Please design the pin on which a drone's arm folds. It stands upright in a fork. Measured from the fork's mid-height, the cheeks reach from 30 to 39 mm above and below, each bored 12 mm. Round the bore, each cheek's outer face has a recess 19 mm across and 3 mm deep.

The arm's two ears sit between the cheeks on plain bushes of 12 mm bore, which cover 21 to 30 mm above and below mid-height. They swing on the pin by hand, a few times a day.

A rotor 818 mm from the pin lifts 245 N in hover and up to 500 N for moments. The pin carries that whole moment. It must stay put in flight, yet come out with hand tools when an arm is exchanged. Expect rain, fertiliser and hosing. Four per aircraft, 1,200 a year.

At 500 N the moment is 409 N·m. The cheeks' bearing lengths lie 66 mm apart, so each pushes with 6.2 kN, 7.5 mm from the middle of the nearest bush. That bends the pin with 46.5 N·m.

I turn it from 42CrMo4 bar at about 30 HRC. The shank is 11.97 mm, to slide into the 12 mm bores. An 18 mm head, 3 mm thick, fills the upper recess flush. The other end has an M6 thread, 13 mm deep, for a screw and a large washer. That thread leaves a section modulus of 158 mm³ at the lower bush, so the stress is 294 MPa, under a third of the steel's strength.

Under the head the pin is 72.2 ± 0.05 mm long, for recess floors 72 ± 0.1 mm apart, a tolerance that I ask of the fork's designer. At 72 mm, exactly the distance between the floors, a pin turned slightly short would let the screw pinch the cheeks onto the arm. With the extra length the screw always pulls the washer onto the pin's end, 0.05 to 0.35 mm clear of the recess floor. Nickel plating keeps rust off the running surface.

A plain round, flush head would give no hold, so the pin would turn with the screw and hand tools couldn't free it. The head therefore has a hexagon socket, 6 mm across flats and 4 mm deep, for a key that holds the pin.

The model, in build123d:

```python
"""Hinge pin."""

from build123d import *

FORK_HALF = 39
HINGE_PIN_D, HINGE_HEAD_D, HINGE_RECESS = 12, 18, 3
PIN_PLAY, PIN_KEY = 0.2, (6, 4)  # the shank outreaches the lower recess's floor, so that the screw can't pinch the cheeks; the head's socket: across flats, depth
UP = (Align.CENTER, Align.CENTER, Align.MIN)
Z = Vector(0, 0, 1)


def outline(corners, plane=Plane.XY):
    """A face through corners (u, v) or (u, v, radius)."""
    with BuildSketch() as sketch:
        with BuildLine():
            Polyline([c[:2] for c in corners], close=True)
        make_face()
        for u, v, *radius in corners:
            if radius and radius[0]:
                fillet(sketch.vertices().sort_by_distance((u, v, 0))[0], radius[0])
    face = sketch.sketch.face()
    return plane * (face if face.normal_at().Z > 0 else -face)


def lathed(corners, mode=Mode.ADD):
    """Revolves corners (r, z) about z."""
    revolve(outline(corners, Plane.XZ), Axis.Z, mode=mode)


def rod(at, way, d, length, mode=Mode.ADD):
    with Locations(Plane(at, z_dir=way)):
        Cylinder(d / 2, length, align=UP, mode=mode)


def drill(at, way, d, depth):
    rod(at, way, d, depth, Mode.SUBTRACT)


def tap(at, way, d, depth, core_depth):
    """A metric coarse thread, and the tap drill's hole beyond it."""
    drill(at, way, d, depth)
    drill(at, way, TAP_DRILL[d], core_depth)


TAP_DRILL = {3: 2.5, 4: 3.3, 5: 4.2, 6: 5, 8: 6.8}
PIN_SEAT = FORK_HALF - HINGE_RECESS  # the head lies on the upper recess's floor
PIN_END = -PIN_SEAT - PIN_PLAY
HINGE_PIN = [(0, PIN_END), (HINGE_PIN_D / 2 - 0.6, PIN_END), (HINGE_PIN_D / 2 - 0.015, PIN_END + 1), (HINGE_PIN_D / 2 - 0.015, PIN_SEAT), (HINGE_HEAD_D / 2, PIN_SEAT),
             (HINGE_HEAD_D / 2, FORK_HALF - 0.6), (HINGE_HEAD_D / 2 - 0.6, FORK_HALF), (0, FORK_HALF)]
PIN_TAP = (6, 13, 17)

with BuildPart() as pin:
    lathed(HINGE_PIN)
    tap((0, 0, PIN_END), Z, *PIN_TAP)
    with BuildSketch(Plane.XY.offset(FORK_HALF)):  # a key holds the pin here while its screw is turned
        RegularPolygon(PIN_KEY[0] / 2, 6, major_radius=False)
    extrude(amount=-PIN_KEY[1], mode=Mode.SUBTRACT)

result = pin.part
```
